- Flat cover on a spinning head with four swinging arms. It fills the corners between the arms, so that a cloth meets a round edge.
- Datum: the head's axis.
- Mounting: four M3 screws on a 66 mm circle, halfway between the arms, through plain 20 mm spacers into the cross that carries the arms.
- Arms: 16 mm wide, at 90° to each other. At this height they swing in and out, reaching 41 mm from the axis at most. Below the ring their springs and screws stand out to 58 mm.
- In the middle a 55 mm cone moves up and down.
- Speed 567 rpm; no load but its own weight.
- Wiped clean, near open bottles.
- 25 per year.

Nothing loads this piece, so clearances draw it. The bore is 57 mm, 1 mm clear of the cone all round. Four slots 18 mm wide give each arm 1 mm per side and run out to 42 mm from the axis, 1 mm past the arm's furthest point.

With an outside diameter of 92 mm, a band 3.4 to 4 mm wide is left beyond each slot. That band keeps the ring in one piece and gives the closed round edge, but only at the ring's own height. Below it the arms' springs and screws stand out up to 12 mm further and can catch a cloth, so the head must be wiped only at a standstill. Four separate corner plates would each need two screws to stop them turning; one ring needs four in all, through 3.4 mm holes.

It is laser-cut from 3 mm stainless 304, which needs no coating that could chip near a bottle. The slots' corners have a 2 mm radius. The shape is symmetrical, so it cannot be fitted the wrong way round.

The part in build123d (millimetres):

```python
"""Guard ring."""

import math
from build123d import *

UP = (0, 0, 1)
DOWN = (0, 0, -1)
RIGHT = (1, 0, 0)
CLEAR = {3: 3.4, 4: 4.5, 5: 5.5, 6: 6.6, 8: 9, 10: 11, 12: 13.5}


def place(at, z=UP, x=None):
    """A frame at a point, with its z along a direction."""
    return Plane(at, x_dir=x or (RIGHT if z[2] else UP), z_dir=z).location


def polar_point(r, angle):
    return r * math.cos(math.radians(angle)), r * math.sin(math.radians(angle))


def circle_of(d, count, z=0, first=45):
    """Points spaced evenly on a pitch circle."""
    return [(*polar_point(d / 2, first + 360 * k / count), z) for k in range(count)]


CONE_LARGE = 55
PIVOT_R = 34
ARM_W = 16
RING_D = 92
RING_T = 3
RING_PCD = 66
HOLES = []
ON_END = (Align.CENTER, Align.CENTER, Align.MIN)
POINT = 0.3


def block(x0, x1, y0, y1, z0, z1, r=0, mode=Mode.ADD):
    """A block between limits, its upright edges rounded by r."""
    with BuildSketch(Plane.XY.offset(z0)) as plan:
        with Locations(((x0 + x1) / 2, (y0 + y1) / 2)):
            RectangleRounded(x1 - x0, y1 - y0, r) if r else Rectangle(x1 - x0, y1 - y0)
    extrude(plan.sketch, z1 - z0, mode=mode)


def slab(w, d, z0, z1, r=0, mode=Mode.ADD):
    """A block centred on the z axis."""
    block(-w / 2, w / 2, -d / 2, d / 2, z0, z1, r, mode)


def peg(d, length, at=(0, 0, 0), way=UP, mode=Mode.ADD):
    """A cylinder that starts at a point."""
    with Locations(place(at, way)):
        Cylinder(d / 2, length, align=ON_END, mode=mode)


def disc(d, z0, z1, mode=Mode.ADD):
    """A cylinder on the z axis."""
    peg(d, z1 - z0, (0, 0, z0), UP, mode)


def spots(points, way=DOWN):
    return [(Vector(p), Vector(way)) for p in points]


def sink(where, kind, outline, **sizes):
    """Cuts a hole of this outline (radius, depth) at each spot."""
    with BuildPart() as cutter:
        with BuildSketch(Plane.XZ):
            Polygon((0, 0), *outline, align=None)
        revolve(axis=Axis.Z)
    add([Plane(at, z_dir=way).location * cutter.part for at, way in where], mode=Mode.SUBTRACT)
    HOLES.extend({"kind": kind, "at": at, "way": way, **sizes} for at, way in where)


def drill(where, d, depth, blind=False):
    """Plain holes, right through a wall of that depth or ending in the drill's point."""
    sink(where, "drill", [(d / 2, 0), (d / 2, depth), (0, depth + POINT * d * blind)], d=d, depth=depth, blind=blind)


with BuildPart() as ring:
    disc(RING_D, 0, RING_T)
    disc(CONE_LARGE + 2, 0, RING_T, Mode.SUBTRACT)
    slab(2 * PIVOT_R + 16, ARM_W + 2, 0, RING_T, 2, Mode.SUBTRACT)
    slab(ARM_W + 2, 2 * PIVOT_R + 16, 0, RING_T, 2, Mode.SUBTRACT)
    drill(spots(circle_of(RING_PCD, 4, RING_T)), CLEAR[3], RING_T)

result = ring.part
```
